A robot's upper arm swings between two cheeks. The gear carries it in one; this part carries it in the other, and lets the cables in along the axis.

Distances run from the cheek's outer seat toward the arm:
- The cheek is 12 mm thick, with a bore of 118 H7. Round it lies a recess 139 mm across, with six M4 threads on a 128 mm circle.
- A thin ball bearing, 100 x 116 x 8, sits in the arm from 15 to 23 mm. Its outer ring slides in an H7 bore, which ends in a shoulder at 23 mm. The diameter over its inner ring is 106 mm.
- The gear fixes the arm sideways, so this bearing must not.
- Arm and payload weigh about 25 kg. Allow 500 N with acceleration.
- A loose cable bundle 20 mm thick passes through and rubs over the outer mouth as the arm swings. It needs at least 80 mm clear.

300 a year.

Cables and bearing set the sizes here, not strength. I make a flanged sleeve in 6061, with pilot and bearing seat turned in one chucking so that the bearing runs true to the cheek's bore.

The flange is 138 mm across and 8 thick. The pilot is 117.97 mm, a slip fit in the bore. It ends at 12.7 mm, and a shoulder of 105 mm follows, low enough to touch the inner ring only. The shoulder stops at 14.7 mm. That leaves 0.3 mm to the bearing where the brief puts it, but there its outer ring touches the arm's shoulder, and the bearing would hold the arm from moving toward this cheek. So its place must change: press it home on the sleeve first, then slide both in through the cheek, whose 118 mm bore lets the 116 mm bearing pass. It then sits from 14.7 to 22.7 mm, with the 0.3 mm between outer ring and arm. The ring can slide both ways, and the gear alone places the arm sideways. The seat is 100.006 mm, a light press fit.

The bore is 92 mm, which leaves a 4 mm wall under the bearing. With 500 N at 19 mm, that ring (section modulus 27,800 mm³) sees 0.3 MPa. The outer mouth is rounded with a 3 mm radius, so that the cables bend over it without being cut.

The model, in OpenSCAD:

```openscad
// J2 bearing stub.

$fn = 96;

LEAD_IN = 0.5;
SLIP = 0.03;  // play of a spigot or a bonded seat
END_PLAY = 0.3;
SEAT_K5 = 0.006;
eps = 0.01;

// The bearing, 100x116x8
bearing_bore = 100;
bearing_width = 8;
land = 106;  // diameter over the inner ring

// z = 0 on the cheek, +z into the joint
flange = 138;
t = 8;
bore = 118;
reach = 23;
way = 92;
flare = 3;

screw_pcd = 128;
screw_count = 6;
screw_start = 15;
screw_clear = 4.5;

shoulder = reach - bearing_width - END_PLAY;

flange_r = flange / 2;
spigot_r = (bore - SLIP) / 2;
land_r = (min(bore, land) - 1) / 2;
seat_r = (bearing_bore + SEAT_K5) / 2;
way_r = way / 2;

module outline() {
    polygon([
        // flange
        [flange_r - LEAD_IN, -t],
        [flange_r, -t + LEAD_IN],
        [flange_r, -LEAD_IN],
        [flange_r - LEAD_IN, 0],
        // spigot in the cheek
        [spigot_r, 0],
        [spigot_r, shoulder - 2 - LEAD_IN],
        [spigot_r - LEAD_IN, shoulder - 2],
        // shoulder for the inner ring
        [land_r, shoulder - 2],
        [land_r, shoulder - LEAD_IN],
        [land_r - LEAD_IN, shoulder],
        // bearing seat
        [seat_r, shoulder],
        [seat_r, reach - LEAD_IN],
        [seat_r - LEAD_IN, reach],
        // cable way
        [way_r + LEAD_IN, reach],
        [way_r, reach - LEAD_IN],
        // the cables bend over it
        for (a = [180 : 3.75 : 270])
            [way_r + flare + flare * cos(a), flare - t + flare * sin(a)]
    ]);
}

module screw_holes() {
    for (k = [0 : screw_count - 1])
        rotate([0, 0, screw_start + 360 * k / screw_count])
            translate([screw_pcd / 2, 0, -t - eps])
                cylinder(d = screw_clear, h = t + 0.5 + eps);
}

difference() {
    rotate_extrude($fn = 360) outline();
    screw_holes();
}
```
